- Sits between a ball bearing and an O-ring in a small motor, and passes the O-ring's push of about 12 N to the bearing's inner ring.
- It turns with the shaft, whose journal is 3.988 mm, at up to 24,000 rpm.
- Bearing: inner ring 5.6 mm outside; outer ring 6 mm inside and 9 mm outside. Both end level, with a thin shield between them. Outer ring and shield stand still and must not be touched.
- O-ring: 4 mm inside, 1.5 mm cord. It needs 0.4 mm of squeeze under a collar whose face is 1.7 mm above the bearing.
- The motor runs hot.
- 20,000 a year, four to a craft.

The O-ring is about 7 mm across, but only the 5.6 mm inner ring may be touched. A flat washer wide enough for the cord would rub on the shield and outer ring, so this one has a step.

Its nose is 5.4 mm across and 0.25 mm high, and bears on the inner ring alone. Above it, an 8 mm flange carries the whole cord and stays 0.25 mm clear of the still parts. The 12 N on the nose's 9.7 mm² is only 1.2 MPa.

Total thickness follows from the squeeze: 1.7 mm of room less a cord pressed to 1.1 mm leaves 0.6 mm. The bore is 4.1 mm, so the washer slides freely on the journal and cannot hang up before it seats.

C360 brass turns cleanly at this size, which matters with a flange only 0.35 mm thick. Bore, nose and flange come from one bar and run true to one another.

CAD program (CadQuery, mm):

```python
"""Seat washer."""

import cadquery as cq

FIT = 0.05
BEARING_BORE = 4
INNER_RING_D = 5.6
SEAT_WASHER_D = 8
SEAT_WASHER_T = 0.6
SEAT_WASHER_NOSE = 0.25


def half_section(points):
    """A half section of (radius, z) points, to revolve about z."""
    return cq.Workplane("XZ").polyline(points).close()


def seat_washer_section():
    """The outside from the bore at the nose: the nose bears on the inner ring alone, and the flange keeps the O-ring off the shield."""
    bore, nose = BEARING_BORE / 2 + FIT, INNER_RING_D / 2 - 0.1
    return [(bore, 0), (nose, 0), (nose, SEAT_WASHER_NOSE), (SEAT_WASHER_D / 2, SEAT_WASHER_NOSE), (SEAT_WASHER_D / 2, SEAT_WASHER_T), (bore, SEAT_WASHER_T)]


washer = half_section(seat_washer_section()).revolve(360, (0, 0, 0), (0, 1, 0))

result = washer
```
